Eight hundred of these are needed a year, four to a machine, to hold the ends of a 25 mm shaft beside a sloping arm. The shaft runs parallel to the arm's flat side, its axis 40 mm from that side and 51 mm below the arm's top face; the arm is a steel tube 130 mm deep with 6 mm corner radii, and the shaft must turn freely by 40° in a sealed ball bearing of 25 × 47 × 12 mm that this part houses. The shaft presses across the bearing with up to 900 N and along it, away from the shaft's middle, with up to 900 N, rising to about 4 kN when a sliding head is dropped on its end stop, all in a gym where sweat reaches the metal.

A flat plate across the shaft is enough, since it can be laser cut and welded by its edge to the arm. I use 10 mm S235. The outline is a 32 mm radius round the bearing with straight flanks to an 88 mm root. The root starts 7 mm below the arm's top face, just past the 6 mm corner, so the whole seam lies on the flat.

The worst axial load bends the root: 4,000 × 40 / (88 × 10² / 6) = 109 MPa.

The seat is bored 8 mm deep with 0.015 mm of interference. A 2 mm lip with a 41 mm opening stays on the outer side and takes the axial push, so the bearing needs no clip. Two tabs are welded on one mandrel to keep their seats in line, then powder coated with the seats plugged, since even 0.06 mm of powder on the wall would narrow the bore by 0.12 mm and keep the bearing out.

CAD program (CadQuery, mm):

```python
"""Guide tab."""

from math import acos, atan2, cos, hypot, sin
import cadquery as cq

BEARING_FIT = 0.015
GUIDE_OFF = 40
TAB_T, TAB_R, TAB_ROOT, SEAT_D, LIP, LIP_D = 10, 32, 88, 47, 2, 41

# Where the straight flanks touch the round end
turn = atan2(TAB_ROOT / 2, GUIDE_OFF) + acos(TAB_R / hypot(GUIDE_OFF, TAB_ROOT / 2))
flank_x, flank_y = TAB_R * cos(turn), TAB_R * sin(turn)

result = (
    cq.Workplane("XY")
    .moveTo(GUIDE_OFF, TAB_ROOT / 2)
    .lineTo(flank_x, flank_y)
    .threePointArc((-TAB_R, 0), (flank_x, -flank_y))
    .lineTo(GUIDE_OFF, -TAB_ROOT / 2)
    .close()
    .extrude(TAB_T)
    .faces(">Z")
    .workplane(origin=(0, 0, TAB_T))
    .cboreHole(LIP_D, SEAT_D - BEARING_FIT, TAB_T - LIP)
)
```
